An M8 x 1 adjusting bolt with a lock nut sets where the table of a small air slide stops on its way back, and this bracket holds that bolt on the body's rear face. With the slide's centre line and base as datum, the face has M4 threads 8.1 mm deep at 0 and 20.5 mm towards the port side, each at heights 4.8 and 13.8 mm, while the bolt runs parallel to the stroke 21.5 mm out on the same side at height 24.2 mm. Each stop pushes the bolt away from the body with up to 500 N; the bracket must stay above the base and below the table's top at 32 mm, works indoors, and is needed 2,000 times a year.

The bolt sits above the body, so the load pries the bracket off its face. An L does the job: a low plate across all four screws, and a 13 mm wide arm up to the bolt. Everything is one 8 mm thickness, so it can be milled from 6061-T6 flat bar in two set-ups and then anodised.

Eight millimetres gives the M8 thread about one diameter of length. The weakest section lies at the upper screw, 10.4 mm below the bolt. Beside the 7.5 mm counterbore the arm's width keeps 5.5 x 8 mm, which 500 N bends to 500 x 10.4/58.7 = 89 MPa, a third of yield. A 2.2 mm radius eases the inner corner.

The screw heads sink into 5 mm counterbores. The 3 mm left under them lets an M4 x 10 screw reach 7 mm into the body. The plate starts 0.3 mm above the base, so it never touches the machine the slide is bolted to, and the arm ends at 31 mm, under the table's top.

CAD program (CadQuery, mm):

```python
"""Rear bracket."""

import cadquery as cq

M8_D = 8
M4_CLEAR = 4.5
M4_COUNTERBORE = 7.5
LEAD = 0.3  # chamfer at both mouths of the M8 hole, and on the outline's square corners
BURR = 0.2  # chamfer round both broad faces, and on counterbores
REAR_SCREWS = [(y, z) for y in (0, -20.5) for z in (4.8, 13.8)]
REAR_T, REAR_HEAD_DEPTH = 8, 5
REAR_Y, REAR_Z = (-28, 5), (0.3, 18.3, 31)
REAR_ARM_W, REAR_CHAMFER, REAR_CORNER = 13, 2.4, 2.2
REAR_BOLT = (REAR_Y[0] + REAR_ARM_W / 2, 24.2)

REAR_OUTLINE = [
    (REAR_Y[0], REAR_Z[0]),
    (REAR_Y[1], REAR_Z[0]),
    (REAR_Y[1], REAR_Z[1]),
    (REAR_Y[0] + REAR_ARM_W, REAR_Z[1]),
    (REAR_Y[0] + REAR_ARM_W, REAR_Z[2]),
    (REAR_Y[0], REAR_Z[2]),
]

front = cq.Workplane("YZ")
back = cq.Workplane("YZ", origin=(-REAR_T, 0, 0))
inner_corner = (-REAR_T / 2, REAR_Y[0] + REAR_ARM_W, REAR_Z[1])

# L-shaped plate
bracket = (
    cq.Workplane("YZ")
    .polyline(REAR_OUTLINE)
    .close()
    .extrude(-REAR_T)
    .edges(cq.selectors.NearestToPointSelector(inner_corner))
    .fillet(REAR_CORNER)
    .edges("|X and >Z")
    .chamfer(REAR_CHAMFER)
    .edges("|X and (<Z or >Y)")
    .chamfer(LEAD)
)

# Counterbores, broken together with the rims of the broad faces
bracket = (
    bracket.copyWorkplane(back)
    .pushPoints(REAR_SCREWS)
    .circle(M4_COUNTERBORE / 2)
    .cutBlind(REAR_HEAD_DEPTH)
    .faces("<X or >X")
    .edges()
    .chamfer(BURR)
)

# Screw clearance holes
bracket = (
    bracket.copyWorkplane(front)
    .pushPoints(REAR_SCREWS)
    .circle(M4_CLEAR / 2)
    .cutBlind(-REAR_T)
)

# M8 hole, the largest circles on the part
bracket = (
    bracket.copyWorkplane(front)
    .pushPoints([REAR_BOLT])
    .circle(M8_D / 2)
    .cutBlind(-REAR_T)
    .edges(cq.selectors.RadiusNthSelector(-1))
    .chamfer(LEAD)
)

result = bracket
```
